An exhibit table stands on four legs of square steel tube, 38.1 mm wide with 3 mm walls and open below. Each leg needs an end that takes a levelling foot.
- The foot has an M8 stud 40 mm long on the leg's axis. It is turned to level the table and locked by a nut from below.
- The table with all that stands on it weighs about 200 kg, and someone may lean on it with 300 N. On an uneven floor two legs can carry it all, with the leaning load over one of them: about 1.3 kN on that foot.
- It stays on the leg for good.
- Eight a year.

A square of 7.94 mm mild steel closes the tube and gives the stud its thread. It is laser-cut, tapped M8 in the middle, tumbled and welded on.

The thickness comes from the thread: 7.94 mm is one stud diameter, about six turns. Strength follows. Taken as a beam across the tube's 32 mm opening, 1.3 kN in the middle gives about 41 MPa beside the hole.

At 44 mm the plate stands out 3 mm round the tube. That ledge gives room for a fillet weld on all four sides without grinding. The corners are rounded by 4 mm, like the tube's own, so nothing sharp is left near the floor.

The model, in OpenSCAD:

```openscad
// Leg cap.

$fn = 96;

eps = 0.01;

CAP_W = 44;
CORNER_R = 4;
BORE_D = 8;
CAP_T = 7.94;

module rounded_square(width, radius) {
    offset(r = radius)
        square(width - 2 * radius, center = true);
}

difference() {
    linear_extrude(height = CAP_T)
        rounded_square(CAP_W, CORNER_R);
    translate([0, 0, -eps])
        cylinder(d = BORE_D, h = CAP_T + 2 * eps);
}
```
